- Job: holds the body skin of an unmanned helicopter to its left side beam, close to a joint in the skin.
- Datum: distances from the aircraft's centre plane, heights from the ground. The rib stands across the aircraft, 450 mm ahead of the mast.
- Beam: flat outer face at 302.5 mm, with 5.5 mm holes at heights 735, 960 and 1,075.
- Skin: 3.8 mm thick. Its inside lies at about 385, 421, 441, 414 and 370 mm at heights 695, 745, 945, 1,170 and 1,285. It has 5.5 mm holes at heights 712, 790, 1,040 and 1,270.
- Two cable bundles, 36 mm across, pass fore and aft at 372 mm, at heights 900 and 1,020.
- Load: about 300 N of air load, in or out.
- Outdoor air, engine vibration. 20 a year.

The rib joins a flat beam to a curved skin, and all its screws enter from the sides. A folded sheet rib would need a curved flange and a nut behind every hole. A 10 mm plate of 6061 takes M5 threads straight into its edges, with 2.5 mm of metal on each side. The laser cuts the curve at no extra cost, and a jig places the threads.

The outer edge follows the skin and stays 0.3 mm off it, so the screws pull the skin home without a hard spot. The plate is cut away to an 18 mm rim. That holds the skin threads, whose drilled holes go about 15 mm deep. A cross strut at height 960 backs the middle beam screw and leaves two windows, one for each cable bundle. Their corners have 10 mm radii. 300 N over four skin screws is little, so the threads set the thickness.

The part in CadQuery (millimetres):

```python
"""Left seam rib. Its outer edge follows the skin; the looms run through its windows."""

import math
from functools import cache
import cadquery as cq

Y = cq.Vector(0, 1, 0)
Z = cq.Vector(0, 0, 1)
SIDES = (-1, 1)
PITCH = {3: 0.5, 4: 0.7, 5: 0.8, 6: 1, 8: 1.25, 10: 1.5, 12: 1.75, 14: 2, 16: 2}
SKIN = 3.8
POD = [(-1580, 14, 932, 945, 960, 2, 2), (-1572, 52, 880, 945, 1005, 2.1, 2), (-1550, 100, 838, 945, 1050, 2.2, 2), (-1500, 162, 797, 945, 1112, 2.4, 2),
       (-1425, 226, 742, 945, 1178, 2.7, 2.1), (-1330, 285, 678, 945, 1232, 3, 2.1), (-1230, 333, 641, 945, 1280, 3.3, 2.2), (-1080, 386, 632, 945, 1340, 3.7, 2.2),
       (-880, 428, 632, 945, 1402, 4, 2.2), (-680, 445, 632, 945, 1462, 4, 2.2), (-400, 445, 632, 945, 1530, 4, 2.2), (0, 445, 632, 945, 1590, 4, 2.2),
       (230, 437, 632, 950, 1605, 4, 2.2), (450, 402, 646, 975, 1605, 3.6, 2.2), (750, 305, 700, 1030, 1556, 2.7, 2.1), (1000, 185, 740, 1090, 1506, 2.4, 2)]
POD_SECTIONS = 34  # how many sections it is lofted through
RIDGE = 1  # along the hump's ridge, for draft
SHEET = 2.5
BEAM_Y = 300
RIB_X = -450
SHELF_Z = 1120
RIB, RIB_RIM, RIB_ENDS, RIB_STRUT, RIB_PLAY = 10, 18, (695, 1285), 960, 0.3  # plate ribs stand on the beams and carry the skin
RIB_HOLES = (712, 790, 1040, 1270)


def sin(degrees):
    return math.sin(math.radians(degrees))


def cos(degrees):
    return math.cos(math.radians(degrees))


def lifted(places, by):
    """Places are pairs of a point and the way it faces."""
    return [(point + way * by, way) for point, way in places]


def drill(part, places, d, depth):
    for point, way in places:
        part = part.cut(cq.Workplane(obj=cq.Solid.makeCylinder(d / 2, depth, point, way * -1)))
    return part


def tap(part, places, d, depth):
    """A blind thread, drilled two pitches deeper."""
    part = drill(part, places, d, depth)
    return drill(part, places, d - PITCH[d], depth + 2 * PITCH[d])


def even(rows, count):
    """Rows at even steps, on curves that pass through the given ones and never overshoot them."""
    gaps = [math.hypot(b[0] - a[0], 1.5 * max(abs(v - u) for u, v in zip(a[1:5], b[1:5]))) ** 0.75 for a, b in zip(rows, rows[1:])]
    rates = [[(v - u) / h for u, v in zip(a, b)] for a, b, h in zip(rows, rows[1:], gaps)]
    slopes = [rates[0], *([2 * p * q / (p + q) if p * q > 0 else 0 for p, q in zip(a, b)] for a, b in zip(rates, rates[1:])), rates[-1]]
    out = []
    for i in range(count):
        s, k = i * sum(gaps) / (count - 1), 0
        while k < len(gaps) - 1 and s > gaps[k]:
            s, k = s - gaps[k], k + 1
        t, h = s / gaps[k], gaps[k]
        out.append([(1 + 2 * t) * (1 - t) ** 2 * a + t * (1 - t) ** 2 * h * p + t * t * (3 - 2 * t) * b + t * t * (t - 1) * h * q for a, b, p, q in zip(rows[k], rows[k + 1], slopes[k], slopes[k + 1])])
    return out


def lofted(rings, wall=0):
    """A smooth solid through closed rings of points; with wall, the room inside it."""
    wires, last = [], len(rings) - 1
    for i, ring in enumerate(rings):
        middle, moved = sum(ring, cq.Vector()) * (1 / len(ring)), []
        square = (ring[0] - middle).cross(ring[len(ring) // 4] - middle).normalized()
        for j, p in enumerate(ring):
            normal = (ring[(j + 1) % len(ring)] - ring[j - 1]).cross(rings[min(i + 1, last)][j] - rings[max(i - 1, 0)][j]).normalized()
            moved.append(p - normal * math.copysign(wall, normal.dot(p - middle)))
        if i in (0, last):
            level = sum(p.dot(square) for p in moved) / len(moved)
            moved = [p + square * (level - p.dot(square)) for p in moved]
        edge = cq.Edge.makeSpline(moved, periodic=True, parameters=list(range(len(moved) + 1)))
        wires.append(cq.Wire.assembleEdges([edge]))
    return cq.Solid.makeLoft(wires)


def pod_ring(x, half, bottom, mid, top, below, above):
    points = []
    for a in range(0, 360, 10):
        n, high = (above, top - mid) if cos(a) < 0 else (below, mid - bottom)
        r = (abs(sin(a)) ** n + abs(cos(a)) ** n) ** (-1 / n)
        points.append(cq.Vector(x, half * r * sin(a), mid - high * r * cos(a) + RIDGE * (above - 2) * (a == 180)))
    return points


@cache
def pod_loft(wall=0):
    return lofted([pod_ring(*row) for row in even(POD, POD_SECTIONS)], wall)


@cache
def on_skin(x, z, side, wall=0):
    """The place on the pod's side at x and z, pointing outward."""
    if side < 0:
        return tuple(cq.Vector(v.x, -v.y, v.z) for v in on_skin(x, z, 1, wall))
    pod = pod_loft(wall)
    inside = cq.Edge.makeLine(cq.Vector(x, 0, z), cq.Vector(x, 2 * BEAM_Y, z)).intersect(pod)
    point = max((v.Center() for v in inside.Vertices()), key=lambda v: v.y)
    normal = cq.Workplane(obj=pod).faces("not %PLANE").val().normalAt(point)
    return point, normal if normal.y > 0 else normal * -1


BEAM_OUT = BEAM_Y + SHEET
RIB_SCREWS = (735, RIB_STRUT, SHELF_Z - 45)


def rib_holes(x, side):
    """The mouths of a rib's threads: toward the skin, and toward the beam."""
    outer = lifted([on_skin(x, z, side, SKIN) for z in RIB_HOLES], -RIB_PLAY)
    inner = [(cq.Vector(x, side * BEAM_OUT, z), Y * -side) for z in RIB_SCREWS]
    return outer, inner


x = RIB_X
side = -1

low, high = RIB_ENDS
spots = [min((on_skin(x + face * RIB / 2, z, 1, SKIN) for face in SIDES), key=lambda q: q[0].y) for z in (low, 715, 745, 790, 860, 950, 1050, 1170, high)]


def skin_points(inset):
    """Points (y, z) along the rib's outer edge, set in from the skin."""
    return [(side * point.y, point.z) for point, way in lifted(spots, -RIB_PLAY - inset)]


def corner(edge, level, r):
    """Where a round of radius r, centred at this level, touches the edge, and its centre."""
    a, b = 0.0, 1.0
    for _ in range(50):
        t = (a + b) / 2
        way = edge.tangentAt(t)
        centre = edge.positionAt(t) + cq.Vector(0, -side * way.z, side * way.y) * r
        a, b = (t, b) if centre.z < level else (a, t)
    return t, centre


def window(bottom, top, r=10):
    """The outline of a window between two heights, with round corners."""
    edge = cq.Edge.makeSpline([cq.Vector(x, y, z) for y, z in skin_points(RIB_RIM)])
    t0, c0 = corner(edge, bottom + r, r)
    t1, c1 = corner(edge, top - r, r)
    beam = side * (BEAM_OUT + RIB_RIM)
    p = [
        cq.Vector(x, c1.y, top),
        cq.Vector(x, beam + side * r, top),
        cq.Vector(x, beam, top - r),
        cq.Vector(x, beam, bottom + r),
        cq.Vector(x, beam + side * r, bottom),
        cq.Vector(x, c0.y, bottom),
    ]
    return cq.Wire.assembleEdges([
        edge.trim(edge.paramAt(t0), edge.paramAt(t1)),
        cq.Edge.makeTangentArc(edge.positionAt(t1), edge.tangentAt(t1), p[0]),
        cq.Edge.makeLine(p[0], p[1]),
        cq.Edge.makeTangentArc(p[1], Y * -side, p[2]),
        cq.Edge.makeLine(p[2], p[3]),
        cq.Edge.makeTangentArc(p[3], Z * -1, p[4]),
        cq.Edge.makeLine(p[4], p[5]),
        cq.Edge.makeTangentArc(p[5], Y * side, edge.positionAt(t0)),
    ])


outer_edge = skin_points(0)
rib = (
    cq.Workplane("YZ", origin=(x, 0, 0))
    .spline(outer_edge)
    .lineTo(side * BEAM_OUT, outer_edge[-1][1])
    .lineTo(side * BEAM_OUT, outer_edge[0][1])
    .close()
    .extrude(RIB / 2, both=True)
)

for bottom, top in ((low + RIB_RIM, RIB_STRUT - RIB_RIM), (RIB_STRUT + RIB_RIM, high - RIB_RIM)):
    rib = rib.cut(
        cq.Workplane("YZ", origin=(x, 0, 0))
        .newObject([window(bottom, top)])
        .toPending()
        .extrude(RIB / 2, both=True)
    )

outer, inner = rib_holes(x, side)
rib = tap(rib, lifted(outer, 1), 5, 14.5)
rib = tap(rib, inner, 5, 11.5)

result = rib
```
